This shell spreads the force of a walking exoskeleton over the front of the shin. One design serves either leg, 100 a year.

Datum: back of the shin bar, y to the rear; z = 0 at the knee axis.

- Bar: 18 mm wide, M4 threads at z = −146 and −234. Its back has a pocket, 13 x 74 x 6 mm, centred at z = −190. A 12 x 64 x 1 mm circuit board, holes 58 mm apart, must sit in it. A strain gauge is glued to the bar's back at z = −131; its 0.8 mm tail runs down at x = 5 to the board.
- Lower bracket: back at y = 6, M4 threads at (±17, −272).
- Yoke round the shin, z = −122 to −78: inside 24 mm flat at y = 6, then radius 48.
- Webbing 1.5 mm thick passes in front of the shell at z = −100 and −292; the lower band pulls 190 N.
- A 3 mm lead arrives from the outer side under the yoke, with an M4 clip at (±27.5, −141). A 2 mm lead leaves rearward at z = −225.
- Room: z = −317 to −60.
- Worn over trousers.

The shell joins a curved surface, a board carrier and cable ways in one piece. At 100 a year that suits printing in PA12, which needs no mould.

It follows the yoke's inside at 1.5 mm distance, so the webbing slips between them. The wall is 3 mm, with an outer radius of 46.5 mm. It wraps 70° to each side near the upper band, about 43° at the lower one and only 30° between, where no band pulls.

A rib as wide as the bar and 102 mm high fills the space behind it. It shuts the pocket and carries the board on two small tapping screws. Sunk M4 screws go through rib and shell into the bar, with their heads no higher than the surface that faces the leg. Two pads bridge the webbing's gap at the lower bracket, 20 mm above the 190 N pull.

The 3 mm lead lies in a gutter that the yoke's lower edge shuts. Gutter and clip pads are on both sides, so the shell fits either leg. A 7 x 3.6 mm opening lets the second lead out.

The part in CadQuery (millimetres):

```python
"""Shin shell. y = 0 is the bar's back."""

import math
import cadquery as cq

LEFT, RIGHT = 1, -1
CLEAR = {2: 2.2, 2.5: 2.9, 3: 3.4, 4: 4.5, 5: 5.5}
SUNK_HEAD = {3: (6.72, 1.86, 2), 4: (8.96, 2.48, 2.5), 5: (11.2, 3.1, 3)}  # ISO 10642
INSERT_LENGTH = {3: 4, 4: 6}
WEBBING = 1.5
LEAD_D = 3
YOKE_T = 6
YOKE_R = 51
YOKE_FLAT = 24
YOKE_Z = (-122, -78)
BAR_W = 18
SENSOR_Z = -190
SENSOR_HOLES = 58
SENSOR_WAY = 34.6
SHELL_SCREWS = (-146, -234)
GAUGE_Z, GAUGE_WAY = -131, 5  # above all that the shell puts into the bar
GUTTER_X, GUTTER_ROOM, GUTTER_WALL, GUTTER_TOP = (26, 54), LEAD_D + 0.4, 1.5, YOKE_Z[0] - 0.5
SHELL_CLIP = (27.5, 4, -141)
SHELL_CLIP_PAD = (14, 33, 11)
EAR_SCREWS = [(-17, -272), (17, -272)]
SHELL_T, SHELL_Z, SHELL_WRAP = 3, (-316, -64), (38, 45, 40, 30, 30, 44, 66, 70, 58)  # degrees to each side, from the bottom up


def polar(angle, along):
    """The point that lies along a ray at that angle."""
    return along * math.cos(math.radians(angle)), along * math.sin(math.radians(angle))


def sunk(d, depth):
    """The room of an ISO 10642 screw, from y = 0 up to its head at that depth, and 2 mm above it."""
    head = SUNK_HEAD[d][0] / 2 + 0.02
    hole = CLEAR[d] / 2
    return (
        cq.Workplane("XY")
        .polyline([(0, 0), (hole, 0), (hole, depth - (head - hole)), (head, depth), (head, depth + 2), (0, depth + 2)])
        .close()
        .revolve(360, (0, 0, 0), (0, 1, 0))
    )


def span(plane, x0, x1, y0, y1):
    """A rectangle between its edges."""
    return plane.center((x0 + x1) / 2, (y0 + y1) / 2).rect(abs(x1 - x0), abs(y1 - y0))


def sensor_holes():
    return [(0, k * SENSOR_HOLES / 2) for k in (-1, 1)]


SHIN_R = YOKE_R - YOKE_T / 2  # inside the yoke

low, high = SHELL_Z
centre, inside = YOKE_T + SHIN_R, YOKE_T + WEBBING + SHELL_T


def slot(radius, z, height):
    """A body with the shin's outline at that radius."""
    return cq.Workplane("XY", origin=(0, centre, z)).slot2D(YOKE_FLAT + 2 * radius, 2 * radius).extrude(height)


sections = []
for k, angle in enumerate(SHELL_WRAP):
    z = low + k * (high - low) / (len(SHELL_WRAP) - 1)
    x, y = polar(angle - 90, 2 * SHIN_R)
    outline = [
        (YOKE_FLAT / 2, centre),
        (-YOKE_FLAT / 2, centre),
        (-YOKE_FLAT / 2 - x, centre + y),
        (0, -2 * SHIN_R),
        (YOKE_FLAT / 2 + x, centre + y),
    ]
    sections.append(cq.Wire.makePolygon([cq.Vector(px, py, z) for px, py in outline], close=True))
shell = cq.Workplane(obj=cq.Solid.makeLoft(sections))
shell = shell.intersect(
    slot(SHIN_R - WEBBING, low + 0.5, high - low - 1).cut(slot(SHIN_R - WEBBING - SHELL_T, low + 0.5, high - low - 1))
)

# the rib shuts the bar's pocket and carries the board
rib = span(cq.Workplane("XZ"), -BAR_W / 2, BAR_W / 2, SHELL_SCREWS[1] - 7, SHELL_SCREWS[0] + 7).extrude(-inside + 1)
shell = shell.union(rib.edges("|Y").fillet(4))


def gutter(wall, height):
    """The gutter's room on both legs, with a wall around it."""
    return (
        slot(SHIN_R - WEBBING + GUTTER_ROOM + wall, GUTTER_TOP, -height)
        .cut(slot(SHIN_R - WEBBING - wall, GUTTER_TOP, -height))
        .intersect(span(cq.Workplane("XY", origin=(0, 0, GUTTER_TOP)), *GUTTER_X, 0, centre).extrude(-height))
        .mirror("YZ", union=True)
    )


# the 3 mm lead's gutter, which the yoke's edge shuts
shell = shell.union(gutter(GUTTER_WALL, GUTTER_ROOM + GUTTER_WALL)).cut(gutter(0, GUTTER_ROOM))

# pads for the clip that takes the lead's pull, on the left or the right leg
pad_z = SHELL_CLIP[2] - SHELL_CLIP_PAD[2] / 2
pads = (
    span(cq.Workplane("XY", origin=(0, 0, pad_z)), *SHELL_CLIP_PAD[:2], SHELL_CLIP[1], centre)
    .extrude(SHELL_CLIP_PAD[2])
    .cut(slot(SHIN_R - WEBBING - 1, pad_z, SHELL_CLIP_PAD[2]))
    .mirror("YZ", union=True)
)
shell = shell.union(pads).cut(
    cq.Workplane("XZ", origin=(0, SHELL_CLIP[1], 0))
    .pushPoints([(side * SHELL_CLIP[0], SHELL_CLIP[2]) for side in (LEFT, RIGHT)])
    .circle(2.5)
    .extrude(-INSERT_LENGTH[4] - 1)
)

# way of the strain gauge's tail, past the upper screw
shell = shell.cut(span(cq.Workplane("XZ"), GAUGE_WAY - 1, GAUGE_WAY + 1, SENSOR_Z + SENSOR_WAY, GAUGE_Z).extrude(-1.5))

# the 3 mm lead's notch
shell = shell.cut(
    span(cq.Workplane("XZ"), -BAR_W, BAR_W, SENSOR_Z + SENSOR_WAY - 1.8, SENSOR_Z + SENSOR_WAY + 1.8).extrude(-3.6)
)

# pads on the lower bracket
shell = shell.union(cq.Workplane("XZ", origin=(0, YOKE_T, 0)).pushPoints(EAR_SCREWS).circle(4.5).extrude(-SHELL_T))

for x, z in (*[(0, z) for z in SHELL_SCREWS], *EAR_SCREWS):
    shell = shell.cut(sunk(4, inside).translate((x, 0, z)))

shell = shell.cut(
    cq.Workplane("XZ").pushPoints([(x, SENSOR_Z + z) for x, z in sensor_holes()]).circle(0.85).extrude(-6.5)
)

# way of the 2 mm lead and its plug
shell = shell.cut(
    cq.Workplane("XZ").center(0, SENSOR_Z - SENSOR_WAY).rect(7, 3.6).extrude(-inside - 1).edges("|Y").fillet(0.8)
)

result = shell
```
